- An outdoor 15 kV fuse cutout hangs from a band round the middle of its insulator. This part, hidden under the silicone, passes the load from the insulator's rod to that band.
- Datum: insulator axis, at the band's mid-height.
- Rod: glass-epoxy, 32 mm diameter, running straight through.
- Silicone: moulded over the part, 67 mm outside.
- Band: two halves, each drawn in by one radial M8 screw, on opposite sides and 3 mm below the datum. The halves don't touch; the crossarm holds only the rear one, away from the fuse. The bore's radius is 34 mm at 10 mm above the datum and widens downward at 1.5° a side.
- Live metal on the same rod ends 104 mm below and 100 mm above the datum; the band is earthed.
- Load: 8.5 kg of cutout, and a stick pulling outward with up to 200 N, 56 mm above the datum.
- Quantity: 20,000 a year.

If the band clamped on silicone, the screws would squeeze rubber and work loose. The sleeve brings steel out to the band instead. It is forged in S355, which gives the two pads in one piece with the ring and can be crimped on the rod.

The ring is 44 mm outside, with a 6 mm wall. Each pad is 16 mm wide and 24 mm high and stands about 0.8 mm proud of the silicone at its screw. The pads' ends have the band's own 1.5° taper, so they bear over their whole face.

The rear pad takes it all: the stick's pull makes 200 × 59 = 11.8 Nm at its screw, or 1 kN on the 12 mm to the pad's edge. The weight adds less. M8 carries this easily.

The screw holes stop 3.5 mm short of the bore, so the rod stays untouched and sealed. At 60 mm long, the sleeve leaves 70 mm of insulated rod to the nearer live fitting.

The model, in build123d:

```python
"""Sleeve."""

from functools import cache
from math import radians, tan
from build123d import *

CORE_D, CRIMP_D = 32, 44
SLEEVE_L = 60
PAD_D = 16
BAND_H = 38
BAND_BORE_R = 34
BAND_SCREW_Z = -3
SLEEVE_PAD_H = 24
TONGUE_Z = 10
DRAFT = 1.5  # degrees a side, of the band's bore
LINK_THREAD = 6.35
UP, LOW = (Align.CENTER, Align.CENTER, Align.MIN), (Align.CENTER, Align.CENTER, Align.MAX)
RIGHT = Rot(0, 90, 0)
LEFT = Rot(0, -90, 0)
RUN_OUT = 1.6  # pitches drilled past a thread
PITCH = {5: 0.8, 6: 1, 8: 1.25, 10: 1.5, 12: 1.75, LINK_THREAD: 0.907}


def drill(holes):
    """Each hole is (place, diameter, depth) or, if tapped, (place, diameter, depth, pitch); it runs down the place's -z."""
    for place, d, depth, *pitch in holes:
        with Locations(place):
            Cylinder(d / 2, depth, align=LOW, mode=Mode.SUBTRACT)
            if pitch:
                Cylinder((d - pitch[0]) / 2, depth + RUN_OUT * pitch[0], align=LOW, mode=Mode.SUBTRACT)


def tapped(place, d, depth):
    return place, d, depth, PITCH[d]


SLEEVE_TAPS = [tapped(Pos(0, 0, BAND_SCREW_Z) * side * Pos(0, 0, BAND_BORE_R + 0.5), 8, 13) for side in (RIGHT, LEFT)]


@cache
def make_sleeve(solid=False, bore=CORE_D):
    low = BAND_BORE_R + (TONGUE_Z + BAND_H / 2) * tan(radians(DRAFT))
    with BuildPart() as sleeve:
        with BuildSketch(Plane.YZ), Locations((0, BAND_SCREW_Z)):
            SlotOverall(SLEEVE_PAD_H, PAD_D, rotation=90)
        extrude(amount=low, both=True)
        with Locations((0, 0, -BAND_H / 2)):  # the pads' ends fit the band's drafted bore
            Cone(low, BAND_BORE_R, TONGUE_Z + BAND_H / 2, align=UP, rotation=(0, 0, 90), mode=Mode.INTERSECT)
        Cylinder(CRIMP_D / 2, SLEEVE_L, rotation=(0, 0, 90))
        fillet(sleeve.edges(Select.NEW), 2)
        if not solid:
            drill([(Pos(0, 0, SLEEVE_L / 2), bore, SLEEVE_L), *SLEEVE_TAPS])
    return sleeve.part


result = make_sleeve()
```
